In a robot's hollow base joint, one free-running gear must pass the drive from a motor pinion to three planet gears round a fixed cable tube. It runs on two 40 × 52 × 7 mm ball bearings that are held on the tube between 0 and 30 mm, the datum being the lower bearing's underside. The planets have 30 teeth of module 1.5, lie between 0 and 8 mm and have their axes 54 mm out, with shaft ends that rise to 11 mm; the pinion, also 30 teeth of module 1.5, spans 20 to 31 mm with its axis 105 mm out. The case round it is 178 mm across with its roof at 34 mm, peak torque is 47 N m at up to 1,100 rpm in grease, and 400 are built a year.

Two centre distances give two gears on one body: 2 × 54 / 1.5 − 30 = 42 teeth below and 2 × 105 / 1.5 − 30 = 110 above. One piece would keep them concentric and save a joint, but its small teeth couldn't be ground, as the last paragraph shows, so the larger is a ring that is shrunk on to the hub of the smaller. The larger is 168 mm over the tips, 5 mm clear of the case all round, and its underside at 21 mm passes 10 mm above the planets' shafts.

The bearings are pressed into seats at both ends, against a 48 mm bore between them. Under the small teeth 3.6 mm of steel remains round the lower bearing, so the gear is made of case-hardening steel with a tough core.

12 mm of bare neck separates the gears. In one piece, a hob or grinding wheel for the small teeth would have to stop there, so it would have to be under 24 mm across, on a spindle as slim that reaches in under a wheel standing 54 mm further out. No ordinary machine does that, so the large wheel is a ring of its own, bored to 58.5 mm and shrunk on to the neck, which runs up to 30 mm, with 0.05 to 0.07 mm of interference. At 0.05 mm the ring presses with 18 MPa and, at a friction of 0.12, holds about 100 N m, twice the peak torque. The small teeth are cut, hardened and ground first, with the neck below their roots; once the hardened ring is on, bearing seats and large teeth are ground true to them. With the ring at 170 °C, which leaves it hard, and the hub at −20 °C, the two go together with at least 0.05 mm of play, top faces down on a flat plate, so that they end flush. They aren't parted again, so the program draws them joined, as one solid.

CAD program (FreeCAD, mm):

```python
"""Centre gear: a hub with the small teeth, and a ring with the large ones shrunk on to its neck, drawn joined. z is counted up from the reducer's output face; the brief's datum, the lower bearing's underside, is at z = 64."""

import math
import FreeCAD as App
import Part
from FreeCAD import Vector

SNUG = 0.011

MODULE = 1.5
SUN = 42
PLANET_Z = 64
PLANET_T = 8
IDLER_TEETH = 110
IDLER_Z = (PLANET_Z, PLANET_Z + PLANET_T + 1, 85, 94)
IDLER_SEAT = 52
IDLER_W = 7


def polar(r, degrees, z):
    return Vector(r * math.cos(math.radians(degrees)), r * math.sin(math.radians(degrees)), z)


def half_section(profile):
    """The corners, in the XZ plane, of a profile of (diameter, z) or (diameter, z, chamfer)."""
    points, corners = [Vector(p[0] / 2, 0, p[1]) for p in profile], []
    for k, (point, p) in enumerate(zip(points, profile)):
        if len(p) == 3:
            for other in (points[k - 1], points[(k + 1) % len(points)]):
                corners.append(point + (other - point).normalize() * p[2])
        else:
            corners.append(point)
    return corners


def turned(profile, teeth):
    """The blank for a wheel, with its seam in the middle of a tooth gap."""
    corners = half_section(profile)
    face = Part.Face(Part.makePolygon(corners + corners[:1]))
    blank = face.revolve(Vector(0, 0, 0), Vector(0, 0, 1), 360)
    blank.rotate(Vector(0, 0, 0), Vector(0, 0, 1), 180 / teeth)
    return blank


def involute(r, base):
    angle = math.acos(min(base / r, 1))
    return math.degrees(math.tan(angle) - angle)


BACKLASH = 0.02  # of the module, on each wheel as ground: the two spur stages add 0.3 minutes of arc at the robot's base joint


def tooth_flank(module, teeth, tip=1, backlash=BACKLASH):
    """Radius and half the tooth's angle at the root and at three points up the flank."""
    pitch = module * teeth / 2
    base, root, top = pitch * math.cos(math.radians(20)), pitch - 1.25 * module, pitch + module * tip
    half = math.degrees((math.pi / 2 - backlash) / teeth) + involute(pitch, base)
    low = max(base, root + 0.3 * module)
    flank = [(r, half - involute(r, base)) for r in (low, (low + top) / 2, top)]
    return [(root, flank[0][1] + math.degrees(0.18 * module / root)), *flank]


def tip_d(module, teeth):
    return module * (teeth + 2)


def cut_teeth(blank, module, teeth, z0, z1):
    """Involute teeth of 20 degrees; one is centred on +x."""
    flank, step = tooth_flank(module, teeth, 1.1), 360 / teeth
    left = [polar(r, a, z0) for r, a in flank]
    right = [polar(r, step - a, z0) for r, a in flank]
    outline = Part.Wire([
        Part.Arc(left[1], left[2], left[3]).toShape(),
        Part.LineSegment(left[3], polar(flank[-1][0] + module, step / 2, z0)).toShape(),
        Part.LineSegment(polar(flank[-1][0] + module, step / 2, z0), right[3]).toShape(),
        Part.Arc(right[3], right[2], right[1]).toShape(),
        Part.LineSegment(right[1], right[0]).toShape(),
        Part.LineSegment(right[0], left[0]).toShape(),
        Part.LineSegment(left[0], left[1]).toShape(),
    ])
    gap = Part.Face(outline).extrude(Vector(0, 0, z1 - z0))
    gaps = []
    for k in range(teeth):
        tool = gap.copy()
        tool.rotate(Vector(0, 0, 0), Vector(0, 0, 1), k * step)
        gaps.append(tool)
    return blank.cut(Part.makeCompound(gaps))


IDLER_BORE = IDLER_SEAT - SNUG
RING_BORE, SHRINK = 58.5, 0.06  # the neck is larger than the ring's bore by 0.05 to 0.07, and is drawn so
NECK_D = RING_BORE + SHRINK  # below the roots of the small teeth, so that hob and grinding wheel run out over it
HUB_PROFILE = [
    (IDLER_BORE, IDLER_Z[0], 0.5), (tip_d(MODULE, SUN), IDLER_Z[0], 0.6), (tip_d(MODULE, SUN), IDLER_Z[1]), (NECK_D, IDLER_Z[1]), (NECK_D, IDLER_Z[3], 0.5), (IDLER_BORE, IDLER_Z[3], 0.5),
    (IDLER_BORE, IDLER_Z[3] - IDLER_W), (48, IDLER_Z[3] - IDLER_W), (48, IDLER_Z[0] + IDLER_W), (IDLER_BORE, IDLER_Z[0] + IDLER_W)]
RING_PROFILE = [(RING_BORE, IDLER_Z[2]), (tip_d(MODULE, IDLER_TEETH), IDLER_Z[2], 0.3), (tip_d(MODULE, IDLER_TEETH), IDLER_Z[3], 0.6), (RING_BORE, IDLER_Z[3])]

hub = cut_teeth(turned(HUB_PROFILE, SUN), MODULE, SUN, *IDLER_Z[:2])
ring = cut_teeth(turned(RING_PROFILE, IDLER_TEETH), MODULE, IDLER_TEETH, *IDLER_Z[2:])  # its teeth and the hub's bearing seats are ground once it is on
gear = hub.fuse(ring).removeSplitter()

result = gear
Part.show(result)
```
